A patient's sound hand wears a small radio sender, and squeezing its key makes a glove on the weak hand follow. This part is the sender's lower case. From the middle of the joint with the cover, x along, y across, z toward the key: the cover's rim is 70 × 38 mm with 9 mm corners. A board of 65 × 34 × 1 mm has its underside at z = −1.5, and its key switch at (0, −6). Screws of 2.2 × 6.5 mm pass the board at (28.5, 12.5) and (−28.5, −12.5) into the cover. A pouch cell, 31.5 × 20 × 5 mm, goes under the board. A USB-C socket is centred at x = −12, z = 1.1 in the −y wall; its plug's grip is 12.35 × 6.5 mm. An elastic band 20 mm wide holds the sender on the hand. Make 20,000 a year.

The cell sets the depth. With a 1.6 mm floor the tray is 9 mm deep, which leaves 5.9 mm under the board: 5 for the cell and 0.9 for it to swell.

A squeeze on the key would bend the 1 mm board onto the cell. Two ribs, 10 mm long, stand beside the cell at y = ±11.3 and carry the board near the switch. Two wells hold it at the screws, whose heads go in from below.

The band loops round a 3 mm bar at each end, through a slot 21 mm wide and 8 mm long. Bars and tray are one piece, 92 mm long, so the pull needs no joint.

The USB opening's lowest 0.8 mm is notched into the rim. Round it, a recess 13 mm wide and 0.55 mm deep lets the plug's grip go home.

ABS suits a worn case that may be dropped. Sides draft by 1.5°, and the mould needs no slides.

The part in CadQuery (millimetres):

```python
"""Mirror base."""

import cadquery as cq

DRAFT = 1


def post(spots, z, d, height, draft=0.5):
    """Round posts, or the steel that cores holes: d across at z, growing over height."""
    return (
        cq.Workplane("XY", origin=(0, 0, z))
        .pushPoints(spots)
        .circle(d / 2)
        .extrude(height, taper=-draft)
    )


SMALL_SCREW = (2.2, 6.5, 4.2, 1.8)
USB_HOLE, USB_RELIEF = (9.6, 3.8), (13, 7)  # USB Type-C: receptacle 8.94 x 3.26, the plug's overmould 12.35 x 6.5


def rounded(width, length, radius, inset=0.0):
    sketch = cq.Sketch().rect(width - 2 * inset, length - 2 * inset).vertices().fillet(radius - inset)
    return cq.Workplane("XY").placeSketch(sketch)


MIRROR = (70, 38, 9)
MIRROR_WALL = 1.6
MIRROR_BASE_H = 9
LUG = (11, 3, 4.5)
BAND_W = 20
MIRROR_BOARD_Z = -1.5
MIRROR_BOARD_T = 1
WELL_FLOOR = 1
MIRROR_SCREWS = [(s * 28.5, s * 12.5) for s in (1, -1)]
MIRROR_USB_X = -12
CELL = (31.5, 20, 5)
USB_RECESS, USB_LEAN = 0.55, 0.3
MIRROR_PARTS_Z = MIRROR_BOARD_Z + MIRROR_BOARD_T


def mirror_body(inset=0.0):
    return (
        rounded(*MIRROR, inset)
        .extrude(inset - MIRROR_BASE_H, taper=1.5)
        .faces("<Z")
        .edges()
        .fillet(3 - inset)
    )


def mirror_usb():
    """The receptacle's opening, and a recess round it that lets the plug go home. Their sides lean away from the parting, since the mould shuts on them."""
    middle, back = MIRROR_PARTS_Z + 1.6, USB_RECESS - MIRROR[1] / 2
    notch = cq.Workplane("XY")
    for (width, height), reach in ((USB_HOLE, 2.2), (USB_RELIEF, 0)):
        low, high = middle - height / 2, middle + height / 2
        notch = notch.union(
            cq.Workplane("XZ", origin=(MIRROR_USB_X, back + reach, 0))
            .polyline([
                (-width / 2, low),
                (width / 2, low),
                (width / 2 + USB_LEAN, 0),
                (width / 2, high),
                (-width / 2, high),
                (-width / 2 - USB_LEAN, 0),
            ])
            .close()
            .extrude(2 + reach)
        )
    return notch


skin, room = mirror_body(), mirror_body(MIRROR_WALL)
(reach, bar, depth), floor = LUG, MIRROR_WALL - MIRROR_BASE_H
wells = post(MIRROR_SCREWS, MIRROR_BOARD_Z, 8.4, floor - MIRROR_BOARD_Z - 0.5, DRAFT).intersect(
    mirror_body(MIRROR_WALL / 2)
)
beside = CELL[1] / 2 + 1.3  # two ribs beside the cell carry the board when the key is squeezed
ribs = (
    cq.Workplane("XY", origin=(0, 0, floor - 0.5))
    .pushPoints([(0, beside), (0, -beside)])
    .rect(10, 1.2)
    .extrude(MIRROR_BOARD_Z - floor + 0.5, taper=0.6)
)
lugs = (
    rounded(MIRROR[0] + 2 * reach, BAND_W + 1 + 2 * bar, 3)
    .extrude(-depth, taper=0.6)
    .cut(rounded(MIRROR[0] + 2 * (reach - bar), BAND_W + 1, 0.8).extrude(-depth, taper=-0.6))
)

result = (
    lugs.union(skin)
    .cut(room)
    .union(wells)
    .union(ribs)
    .cut(post(MIRROR_SCREWS, MIRROR_BOARD_Z - WELL_FLOOR, 4.6, -MIRROR_BASE_H, DRAFT))
    .cut(post(MIRROR_SCREWS, 0, SMALL_SCREW[0] + 0.3, -4, 0))
    .cut(mirror_usb())
)
```
